Two speed controllers and a small servo board sit under each wing of our drone, on a plate that comes off for service. I need that plate.

In x forward from the masts and y outboard from the centreline, the skin's opening has corners at (-112, 325), (58, 325), (-41, 484) and (-112, 484), rounded to 10 mm. M3 threads above it are at (-90, 331), (21, 331), (-53, 478) and (-90, 478).

Each controller is 67 × 31 mm, with its heat sink underneath and two M3 threads 50 mm apart along x. Their centres are (-63, 356) and (-63, 391). They carry 34 A in hover and 50 A at peak, in still air inside the wing, so get the heat out. The board has two M3 holes at (-10, 344) and (-10, 378), and its underside must not touch metal. Together they weigh about 120 g. Both wings need one, so 80 a year.

Cooling decides this part, since 120 g of equipment loads it very little. Each controller lies over a window of 40 × 24 mm, which puts its heat sink in the outside air. The rim left under the case is 13.5 mm wide at the ends and 3.5 mm at the sides. It supports the controller, covers the gap, and takes some heat into the plate.

The plate is 1 mm 5052-H32, cut flat on the laser. Aluminium spreads that heat, and it stays flat between only four screws. The outline follows the skin's opening with 0.4 mm of gap.

Screws for plate and controllers pass through 3.4 mm holes. The board stands on two standoffs clinched into 4.2 mm holes, which keep its underside clear of the metal.

There are no bends and no countersinks, so one drawing serves both wings: the plate is turned over for the other side before its standoffs go in.

CAD program (FreeCAD, mm):

```python
"""Drive hatch."""

import math
import FreeCAD as App
import Part
from FreeCAD import Vector

SIDES = (1, -1)
NOSE_X, LEAD_SWEEP = 325, 32
BLEND = 60
HATCH, HATCH_LIP, HATCH_PLAY = 1, 12, 0.4
DRIVE_BAY_Y, DRIVE_BAY_REAR, DRIVE_BAY_SET = (337, 472), -100, 78
M3_CLEAR = 3.4
HUB_AT = (-10, 361)
HUB_HOLES = [(0, -17), (0, 17)]
STANDOFF_D = 4.2
ESC_AT, ESC = [(-63, 356), (-63, 391)], (67, 31, 12)
SCREW_PAIRS = {"socket": 44, "camera": 32, "radio": 26, "regulator": 58, "computer": 70, "esc": 50}


def tan(degrees):
    return math.tan(math.radians(degrees))


def station(y):
    """Distance from the centre line, rounded where the two halves blend."""
    return abs(y) if abs(y) >= BLEND else (BLEND + y * y / BLEND) / 2


def lead(y):
    return NOSE_X - tan(LEAD_SWEEP) * station(y)


def nose_set(y):
    """How much further back than its thickness a wall ends at the swept leading edge."""
    return math.hypot(1, tan(LEAD_SWEEP) * min(abs(y) / BLEND, 1))


def rectangle(x0, x1, y0, y1):
    return [(x0, y0), (x1, y0), (x1, y1), (x0, y1)]


def outline(points, radius, thickness):
    """A flat plate through the points, with rounded corners."""
    wire = Part.makePolygon([Vector(x, y, 0) for x, y in points + points[:1]])
    plate = Part.Face(wire).extrude(Vector(0, 0, thickness))
    corners = [e for e in plate.Edges if abs(e.Vertexes[0].Z - e.Vertexes[-1].Z) > thickness / 2]
    return plate.makeFillet(radius, corners)


def drive_corners(grow):
    y0, y1 = DRIVE_BAY_Y[0] - grow, DRIVE_BAY_Y[1] + grow
    front = [(lead(y) - DRIVE_BAY_SET + grow * nose_set(y), y) for y in (y0, y1)]
    return [(DRIVE_BAY_REAR - grow, y0), *front, (DRIVE_BAY_REAR - grow, y1)]


def drive_plan(grow, thickness):
    return outline(drive_corners(grow), 4 + grow / 2, thickness)


def drive_screws():
    a, b, c, d = drive_corners(HATCH_LIP / 2)
    return [(a[0] + 16, a[1]), (b[0] - 26, b[1]), (c[0] - 8, c[1]), (d[0] + 16, d[1])]


def cut_sheet(plate, cuts, holes, thickness):
    """A flat piece: its plate, less cut-outs and round holes (x, y, diameter)."""
    drills = [Part.makeCylinder(d / 2, thickness, Vector(x, y, 0)) for x, y, d in holes]
    return plate.cut(cuts + drills)


def around(at, points):
    return [(at[0] + x, at[1] + y) for x, y in points]


def cut_out(at, length, width, radius, thickness):
    window = outline(rectangle(-length / 2, length / 2, -width / 2, width / 2), radius, thickness)
    return window.translated(Vector(at[0], at[1], 0))


def pair(at, name):
    """The two screws under a bought unit."""
    return around(at, [(s * SCREW_PAIRS[name] / 2, 0) for s in SIDES])


ESC_SCREWS = [p for at in ESC_AT for p in pair(at, "esc")]

holes = [(x, y, M3_CLEAR) for x, y in drive_screws() + ESC_SCREWS] + [(x, y, STANDOFF_D) for x, y in around(HUB_AT, HUB_HOLES)]
windows = [cut_out(at, SCREW_PAIRS["esc"] - 10, ESC[1] - 7, 4, HATCH) for at in ESC_AT]  # the controllers' heat sinks lie in the open air

result = cut_sheet(drive_plan(HATCH_LIP - HATCH_PLAY, HATCH), windows, holes, HATCH)
Part.show(result)
```
